Two mist discs must be held against the outlets of a polycarbonate water tank. Design the piece on the tank's wall that locates and clamps them; we use 100,000 a year.

Take the wall's face as z = 0 and the point midway between the outlets as x = y = 0. The outlets are at x = ±19.5. The wall leaves 12 mm above and below their line. At x = ±41 it has cones, 4 mm across at the foot and 1.6 mm high.

Each disc sits in a silicone ring of 18.4 mm, which rests on the wall itself. Two wires leave each ring on the -y side. A plate presses the rings down: its underside belongs at z = 4.2. It has 2.5 mm holes at x = 0 and ±35, with recesses round them 5 mm across and 0.6 mm deep, for 2.2 mm screws that reach down to z = 0.3. Allow 60 N from each ring, for life, in the wet. The wall must not be pierced.

The screws may not enter the tank's wall, so their threads need plastic that stands on it. I mould the seat in polycarbonate, like the tank, and weld it on by ultrasound. That needs no glue and leaves the wall whole.

The plate is 1.5 mm thick and 90 mm long. A ridge along its outline melts and lets it down by 0.3 mm. Holes of 4.1 mm drop over the tank's cones and put it in place before the weld.

Round each outlet stands a ring with an 18.7 mm bore, open to the wall, so the silicone seals on the tank itself. The ring's top ends at 4.2 mm after welding and stops the clamping plate there. A slot 2.4 mm wide on the -y side lets the wires out.

Three bosses of 4.6 mm rise 0.6 mm higher, into the plate's recesses. Each screw goes 4.5 mm deep, but its point takes 1.8 mm of that and the hole's lead-in 0.3 mm, which leaves about 2.4 mm of full thread. The middle screw bears the most, about 75 N of the 120 N. Round its thread that is 75 / (π × 2.2 × 2.4) = 4.5 MPa of shear, which is low for polycarbonate.

The part in build123d (millimetres):

```python
"""Nozzle seat: a ring round each outlet, and bosses for the clamping plate's screws.

Drawn before the weld, with the ridge's tip on the tank's wall at z = 0; the weld lowers all of it by 0.3.
"""

import math
from build123d import *

ADD = Mode.ADD
CUT = Mode.SUBTRACT
DRAFT, RIB_DRAFT = 1, 0.6
PILOT = 2.35
BOSS = 6
SMALL_PILOT = 1.8
SMALL_BOSS = 4.6
WELD_W = 0.5
WELD_H = 0.3
NOZZLE_PITCH = 39
HOLDER_D = 18.4
SEAT_H = 4.5
RETAINER_PAD = 0.6
NOZZLES = [(s * NOZZLE_PITCH / 2, 0) for s in (1, -1)]
RETAINER_SCREWS = [(x, 0) for x in (-35, 0, 35)]
SEAT_STUDS = [(s * 41, 0) for s in (1, -1)]
SEAT_L = 90
SEAT_T = 1.8
STUD_R = 2


def disc(d, *at):
    with BuildSketch() as s, Locations(*(at or [(0, 0)])):
        Circle(d / 2)
    return s.sketch


def rect(w, h, r=0, *at):
    with BuildSketch() as s, Locations(*(at or [(0, 0)])):
        RectangleRounded(w, h, r) if r else Rectangle(w, h)
    return s.sketch


def oval(length, width, *at, angle=0):
    with BuildSketch() as s, Locations(*(at or [(0, 0)])):
        SlotOverall(length, width, rotation=angle)
    return s.sketch


def poly(*points):
    turn = sum(a[0] * b[1] - a[1] * b[0] for a, b in zip(points, points[1:] + points[:1]))
    with BuildSketch() as s:
        Polygon(*(points if turn > 0 else points[::-1]), align=None)
    return s.sketch


def grown(outline, by, corners=Kind.INTERSECTION):
    with BuildSketch() as s:
        add(outline)
        offset(amount=by, kind=corners)
    return s.sketch


def prism(outline, z0, z1, lean=DRAFT, mode=ADD, on=Plane.XY):
    """Extrudes the outline from z0 to z1; it narrows on the way by the draft angle."""
    root, solids = on.offset(z0), []
    for face in (root * outline).faces():
        solid = Solid.extrude(face, on.z_dir * (z1 - z0))
        sides = [f for f in solid.faces() if abs(f.normal_at().dot(on.z_dir)) < 0.5]
        solids.append(solid.draft(sides, root, lean if z1 > z0 else -lean) if lean else solid)
    add(solids, mode=mode)


def spun(profile, *at, mode=ADD, on=Plane.XY):
    """Revolves a profile of (r, z) points about Z, at each place."""
    solid = Solid.revolve(Plane.XZ * poly(*profile).face(), 360, Axis.Z)
    add([on * Pos(*p) * solid for p in at or [(0, 0)]], mode=mode)


def bore(d, z0, z1, *at, lead=0.3, lean=0, on=Plane.XY):
    """Holes from the mouth z0 to z1, with a lead-in; they narrow on the way by the draft angle."""
    step, taper = math.copysign(lead, z1 - z0), abs(z1 - z0) * math.tan(math.radians(lean))
    spun([(0, z0), (d / 2 + lead, z0), (d / 2, z0 + step), (d / 2 - taper, z1), (0, z1)], *at, mode=CUT, on=on)


def bosses(at, z0, z1, depth, d=BOSS, pilot=PILOT, on=Plane.XY):
    """Screw bosses from z0 to z1, d across at the top, with their pilot holes."""
    prism(disc(d, *at), z1, z0, -RIB_DRAFT, on=on)
    bore(pilot, z1, z1 - math.copysign(depth, z1 - z0), *at, lean=RIB_DRAFT, on=on)


def director(outline, z):
    """An energy director: a ridge round the outline, with its tip at z."""
    prism(grown(outline, WELD_W / 2) - grown(outline, -WELD_W / 2), z + WELD_H, z, 32)


def seat_outline(inset=0):
    return oval(SEAT_L - 2 * inset, 10 - 2 * inset) + disc(HOLDER_D + 3 - 2 * inset, *NOZZLES)


with BuildPart() as p:
    prism(seat_outline(), SEAT_T, WELD_H, -DRAFT)
    director(seat_outline(0.65), 0)
    prism(disc(2 * STUD_R + 0.1, *SEAT_STUDS), 0, SEAT_T, 0, CUT)
    prism(disc(HOLDER_D + 3, *NOZZLES), SEAT_T, SEAT_H)
    prism(disc(HOLDER_D + 0.3, *NOZZLES), SEAT_H, 0, mode=CUT)
    prism(rect(2.4, 4, 0, *[(x, -HOLDER_D / 2 - 1) for x, _ in NOZZLES]), SEAT_H, SEAT_T, mode=CUT)  # ways for the leads
    bosses(RETAINER_SCREWS, SEAT_T, SEAT_H + RETAINER_PAD, SEAT_H + RETAINER_PAD, SMALL_BOSS, SMALL_PILOT)

result = p.part
```
